- Connects the foot of a drone's leg to the middle of its skid, at right angles. Datum: where the two axes cross, z up the leg.
- Skid: carbon tube, 16 mm outside, 14 inside, running through. It must not be drilled.
- Leg: aluminium tube, 25 mm outside, 23 inside, ending at z 15. A 2.7 mm hole crosses it at z 26, square to the skid.
- The leg leans outward by 17 degrees. The ground lies 12.5 mm below the skid's axis.
- Loads: 100 N sideways at the ground, or 80 N upward in a hard landing.
- The skid can be replaced without damage to the leg.
- Grass and gravel, dry weather; 600 a year.

Since the skid may not be drilled, it is clamped. One 1.2 mm slit runs from the skid's bore up through the leg's seat, and two M2.5 screws across it close both joints. The 2.2 mm wall under the skid stays whole and acts as the hinge.

The body is turned from 6061-T6 bar, 29 mm across, with a 25 mm seat from z 15 to 34. That gives the leg 19 mm of grip and a 2 mm wall. The mill then shapes the nose and cuts the 16 mm bore, the slit and the screw seats.

The upper screw sits at z 26 and goes through the leg's hole, so the leg can't pull out. The lower one, at z 10.5, passes between the tubes, its hole 1.15 mm above the skid's bore. Flat 8 mm seats let heads and nuts bear squarely. The lower pair sets that screw's height: at z 11 it would reach up to z 15, the floor of the leg's seat, and leave no metal between them at that point, so the cutter would tear through. At z 10.5 it leaves 0.5 mm under the leg's seat. The nose has a radius of 10.2 mm and stays 2.3 mm off flat ground.

The model, in CadQuery:

```python
"""Tee. On the skid's axis. Two screws draw its slit shut on leg and skid."""

import math
import cadquery as cq

M25, M3, M4 = 2.5, 3, 4
CLEAR = {M25: 2.7, M3: 3.4, M4: 4.2}
LEAD_IN = 0.4
TUBE_D = 25
TEE_D, TEE_H, TEE_NOSE, TEE_SHOULDER, TEE_SEAT, TEE_SLIT, TEE_SPOT = 29, 34, 10.2, 15, 15, 1.2, 8
TEE_SCREWS = [(26, 13.6, 30), (10.5, 11, 25)]  # height, half the grip, length; the lower seats stay 0.5 below the leg's
SKID_D = 16


def polar(r, angle):
    return r * math.cos(math.radians(angle)), r * math.sin(math.radians(angle))


def section(points):
    """The half section (r, z) of a round piece."""
    return cq.Workplane("XZ").polyline(points).close()


flank = [polar(TEE_NOSE, -15), (TEE_D / 2 + 0.5, TEE_SHOULDER), (TEE_D / 2 + 0.5, TEE_H)]
profile = (
    cq.Workplane("YZ")
    .polyline([*flank, *[(-y, z) for y, z in flank[::-1]]])
    .close()
    .extrude(TEE_D, both=True)
    .union(cq.Workplane("YZ").circle(TEE_NOSE).extrude(TEE_D, both=True))
    .cut(cq.Workplane("YZ").circle(SKID_D / 2).extrude(TEE_D, both=True))
    .cut(cq.Workplane("YZ").center(0, TEE_H / 2).rect(TEE_SLIT, TEE_H).extrude(TEE_D, both=True))
)

tee = (
    section([(0, -TEE_NOSE), (TEE_D / 2, -TEE_NOSE), (TEE_D / 2, TEE_H - LEAD_IN), (TEE_D / 2 - LEAD_IN, TEE_H), (TUBE_D / 2 + LEAD_IN, TEE_H),
             (TUBE_D / 2, TEE_H - LEAD_IN), (TUBE_D / 2, TEE_SEAT), (0, TEE_SEAT)])
    .revolve(360, (0, 0, 0), (0, 1, 0))
    .intersect(profile)
)
for z, grip, _ in TEE_SCREWS:
    hole = cq.Workplane("XZ", origin=(0, 0, z)).circle(CLEAR[M25] / 2).extrude(grip, both=True)
    spot = cq.Workplane("XZ", origin=(0, -grip, z)).circle(TEE_SPOT / 2).extrude(TEE_SPOT)
    tee = tee.cut(hole).cut(spot).cut(spot.mirror("XZ"))

result = tee
```
